- Seals a sliding glass tube in the neck of a laboratory adapter, and lets it go again after half a turn.
- Neck: 13-425 thread, 13 mm diameter, 2.12 mm pitch, 6.5 mm long up to a flat rim (datum) with an 8 mm bore and a 0.7 mm chamfer round its outside. Free length below the rim: 10 mm.
- Tube: 6.5 mm diameter, through the middle.
- O-ring on the rim, round the tube: 6.3 mm bore, 2.4 mm cord. It wants 15 to 25% of squeeze against tube and rim together.
- Turned by fingers, up to 200 N mm.
- The glass rim must not be loaded sideways.
- Solvent vapour, 100 mbar or vacuum, 0 to 110 °C.
- 2,000 a year.

One ring has to seal on two faces, the rim and the tube. A flat ceiling would press it only on the rim. A 45° cone inside the cap pushes it down and inward at once, and squeezes the cord from 2.4 to about 1.97 mm, or 18%. The neck is pushed only along its axis.

The cone starts 6.8 mm deep, above the thread. At working squeeze the cap can still move about 0.8 mm before it lands on the glass, so there is travel to tighten. With the coarse pitch, half a turn lifts it 1.06 mm, which frees the ring.

The hole is 8 mm, 0.75 mm clear of the tube all round. The cap is 18 mm across and 10.5 mm high, with a smooth, rounded top edge; 200 N mm takes 11 N from each of two fingers.

PA6 stands most solvent vapours and the heat. It is injection moulded, with thread and cone on a core that unscrews, and the outside tapers 2°.

CAD program (OpenSCAD, mm):

```openscad
// Cap. z = 0 is its open end, and z runs up to the hole; at working squeeze the neck's rim stands at z = 6.7.

$fn = 96;

DRAFT = 1;  // of the mouldings, at least
THREAD_D = 13;
INLET_BORE = 8;
CAP_D = 18;
CAP_H = 10.5;
CAP_EDGE = 3.5;
CAP_TOP = 1.2;  // at its hole
CAP_DEPTH = CAP_H - CAP_TOP - (THREAD_D - INLET_BORE) / 2;  // of its thread
SLOPE = tan(DRAFT);

thread = THREAD_D / 2;
hole = INLET_BORE / 2;
ceiling = CAP_H - CAP_TOP;

// Arc of radius r that rounds the convex corner p between a and b, counterclockwise.
function fillet(a, p, b, r, steps = $fn / 4) =
    let (
        u = (a - p) / norm(a - p),
        v = (b - p) / norm(b - p),
        half = acos(u * v) / 2,
        centre = p + (u + v) / norm(u + v) * r / sin(half),
        from = p + u * r / tan(half) - centre,
        start = atan2(from[1], from[0])
    )
    [for (i = [0 : steps])
        let (angle = start + (180 - 2 * half) * i / steps)
        centre + r * [cos(angle), sin(angle)]];

module cap() {
    foot = [CAP_D / 2, 0];
    shoulder = [CAP_D / 2 - 2 * CAP_H * SLOPE, CAP_H];
    rim = [hole + CAP_TOP * SLOPE, CAP_H];
    throat = [hole, ceiling];

    rotate_extrude()
        polygon(concat(
            [[thread + 0.5, 0], foot],
            fillet(foot, shoulder, rim, CAP_EDGE),
            fillet(shoulder, rim, throat, 0.5),
            [throat, [thread, CAP_DEPTH], [thread, 0.5]]
        ));
}

cap();
```
